One jaw of a gripper has to trip an inductive switch as it closes, at a point that the user can set. The jaw's own end is too far from the switch to do it.

- Jaw end: 14 mm wide, underside at z = 21.53 with 0.7 mm chamfers, shoulders up to z = 27.47. Its end face is 29.1 mm from the gripper's axis when closed and moves 2.1 mm outwards.
- Switch: 4 mm across, 30 mm from the axis, looking forwards, face at z = 20.2, range 0.8 mm on steel. It switches at about half cover.
- Switching point: adjustable from about 0.5 to 2 mm off closed.
- Gripper body: up to 25 mm from the axis beside the jaw.
- Nothing beyond 42 mm from the axis with the jaw open.
- The jaw is hardened and can't be drilled. Light oil, quick strokes.
- 1,500 a year.

Since the jaw can't be drilled, the cam forks its end and clamps there. An M2 set screw in one 2.4 mm cheek presses on the jaw's side and draws the other cheek against it. Loosened, the cam slides along the jaw.

It must be steel to use the switch's full range. Free-cutting steel mills and taps easily; it is blackened and oiled against rust.

Two ledges lie on the jaw's underside and set the height: the cam's rear face is at z = 20.6, 0.4 mm from the switch. The inside corners have 0.5 mm radii, which clear the jaw's 0.7 mm chamfers: with 1 mm radii the chamfers' edges would run up to 0.05 mm into them, and the ledges wouldn't lie flat. A 1 mm cutter mills them from the open end, 3.9 mm deep.

An 8 mm wide window between the ledges leaves most of the switch uncovered with the jaw open and the cam at mid-setting. Outside it a 3.6 mm long pad comes in over the switch on closing. The pad's edge starts 1.2 mm inside the cam's back wall. Slid from 0 to 1.6 mm off the jaw's end, it half covers the switch at 2.1 to 0.5 mm off closed.

The model, in OpenSCAD:

```openscad
// Switch cam.

$fn = 96;
eps = 0.01;

PLAY = 0.06;                    // the jaw's play in height in its guide slot, half of it under the jaw; the slot's coat takes 0.03 of it
SLOT_Z = 21.5;
SLOT_H = 6;
JAW_W = 14;
JAW_END = 29.1;
JAW_BOTTOM = SLOT_Z + PLAY / 2;
BRACKET_FRONT = 20.2;
CAM_SET = 0.8;                  // from the jaw's end; 0 to 1.6 sets the switching point from 2.1 to 0.5 off closed
CAM_REAR = BRACKET_FRONT + 0.4; // the switch is flush with its bracket, and the jaw out of its range
CAM_FRONT = 26.6;
CAM_W = 19;
CAM_ROOM = 0.1;
CAM_CORNER = 0.5;               // the corners clear the jaw's 0.7 chamfers, so that the ledges lie flat
CAM_BACK = JAW_END + CAM_SET;
CAM_TIP = CAM_BACK - 3.9;
CAM_EDGE = CAM_BACK - 1.2;
CAM_END = CAM_BACK + 2.4;
CAM_WINDOW = 8;
CAM_THREAD = 2;
CAM_SCREW_X = CAM_TIP + 1.8;
CAM_SCREW_Z = SLOT_Z + SLOT_H / 2;

module rounded_rectangle(w, h, r) {
    offset(r = r) offset(delta = -r)
        translate([-w / 2, 0]) square([w, h]);
}

// Its ledges lie on the jaw's underside, and a set screw draws one cheek against the jaw's side
module cam() {
    difference() {
        translate([CAM_TIP, -CAM_W / 2, CAM_REAR])
            cube([CAM_END - CAM_TIP, CAM_W, CAM_FRONT - CAM_REAR]);

        translate([CAM_TIP - eps, 0, JAW_BOTTOM])
            rotate([90, 0, 90])
                linear_extrude(CAM_BACK - CAM_TIP + eps)
                    rounded_rectangle(JAW_W + 2 * CAM_ROOM, JAW_W, CAM_CORNER);

        translate([CAM_TIP - eps, -CAM_WINDOW / 2, CAM_REAR - eps])
            cube([CAM_EDGE - CAM_TIP + eps, CAM_WINDOW, CAM_FRONT - CAM_REAR + 2 * eps]);

        translate([CAM_SCREW_X, -CAM_W / 2 - eps, CAM_SCREW_Z])
            rotate([-90, 0, 0])
                cylinder(d = CAM_THREAD, h = CAM_W / 2 + eps);
    }
}

cam();
```
